This part holds 0.78 litre of mercury cadmium telluride melt, taken as 6 kg, at 700 °C under argon, and must not taint it; 12 are needed a year. Heights being from its underside, it stands in a seat 140.5 mm across and 5 mm deep, a 3 mm thermocouple rises 3 mm into its centre from below, and a turning three-sided holder of 47 cm² section, with corners at 59.1 mm radius, dips to 16 mm with substrates between 36 and 96 mm, which the melt must cover without spilling. It is lifted out, charge included, by a hand tool with two opposite lugs, 4 mm wide and high with tips at 66.5 mm radius on a body of 63.6 mm, which enter from above, turn anticlockwise and must not slip out under load.

Purified, fine-grained graphite stands the heat and does not taint the melt, as the ash in common grades would, and a round pot is turned from rod.

The outside is 140 mm, to suit the seat. A 6 mm wall leaves a 128 mm bore, 4.9 mm clear of the holder's corners. Melt and dipped holder, 0.78 + 0.39 litre over 128.7 cm², stand 91 mm deep. On the 8 mm floor that is 99 mm up: above the substrates, and 6 mm below the rim at 105. A 4 mm well, 5 mm deep, brings the thermocouple within 5 mm of the melt.

For the lifter, two J-shaped slots are cut 3 mm into the wall, which leaves 3 mm behind them. The lugs drop in, turn to the end and rise 2.5 mm into pockets, which they cannot leave while they carry.

Each lug bears 33 N, 1.75 mm from the root of the 4 mm lip above the pocket. Over the lug's width alone that is 33 x 1.75 / 10.7 = 5.4 MPa, little for graphite. The 3 mm wall behind the pocket bears more: its middle is 3.25 mm from the load, so over the same width it sees 33 x 3.25 / 6 + 33 / 12 = 21 MPa. Fine-grained graphite stands about 40 MPa in bending, and the wall spreads the load wider than the lug, so it holds.

The model, in FreeCAD:

```python
"""Crucible. The lifter's lugs drop through the slots' mouths, turn to their ends and rise into the pockets, which they cannot leave while they carry."""

import math

import FreeCAD as App
import Part
from FreeCAD import Vector

MELT_WELL_D = 4
MELT_WELL_DEPTH = 5
CRUCIBLE_D, CRUCIBLE_H, CRUCIBLE_WALL, CRUCIBLE_FLOOR = 140, 105, 6, 8
BAYONET_D, BAYONET_LIP, BAYONET_W, BAYONET_DETENT, BAYONET_CUTTER = 134, 4, 5, 2.5, 20  # two J slots in the crucible's mouth, for its lifter
BAYONET_ANGLES, BAYONET_MOUTH, BAYONET_POCKET, BAYONET_R = (90, 270), (-8, 8), (37, 45), (BAYONET_D - BAYONET_CUTTER) / 2
BAYONET_FLOOR = BAYONET_LIP + BAYONET_DETENT + BAYONET_W


def arc_slot(start, end, z, high):
    """A round-ended slot along the cutter's path, from angle start to angle end."""
    r = BAYONET_CUTTER / 2

    def at(angle, out, along=0):
        a = math.radians(angle)
        radial = Vector(math.cos(a), math.sin(a), 0)
        tangent = Vector(-math.sin(a), math.cos(a), 0)
        return radial * (BAYONET_R + out) + tangent * along + Vector(0, 0, z)

    middle = (start + end) / 2
    arcs = [
        Part.Arc(at(start, r), at(middle, r), at(end, r)),
        Part.Arc(at(end, r), at(end, 0, r), at(end, -r)),
        Part.Arc(at(end, -r), at(middle, -r), at(start, -r)),
        Part.Arc(at(start, -r), at(start, 0, -r), at(start, r)),
    ]
    return Part.Face(Part.Wire([arc.toShape() for arc in arcs])).extrude(Vector(0, 0, high))


def bayonet_slots(start, end, floor, high):
    return Part.makeCompound([arc_slot(angle + start, angle + end, CRUCIBLE_H - floor, high) for angle in BAYONET_ANGLES])


inner = CRUCIBLE_D / 2 - CRUCIBLE_WALL
cavity = Part.makeCylinder(inner, CRUCIBLE_H - CRUCIBLE_FLOOR, Vector(0, 0, CRUCIBLE_FLOOR))
cavity = cavity.makeFillet(3, [e for e in cavity.Edges if abs(e.CenterOfMass.z - CRUCIBLE_FLOOR) < 1e-3])

crucible = Part.makeCylinder(CRUCIBLE_D / 2, CRUCIBLE_H).cut(cavity)
crucible = crucible.cut(Part.makeCylinder(MELT_WELL_D / 2, MELT_WELL_DEPTH))
crucible = crucible.cut(bayonet_slots(*BAYONET_MOUTH, BAYONET_FLOOR, BAYONET_FLOOR))
crucible = crucible.cut(bayonet_slots(0, BAYONET_POCKET[1], BAYONET_FLOOR, BAYONET_W))
crucible = crucible.cut(bayonet_slots(*BAYONET_POCKET, BAYONET_FLOOR - BAYONET_DETENT, BAYONET_W))

result = crucible.removeSplitter()
Part.show(result)
```
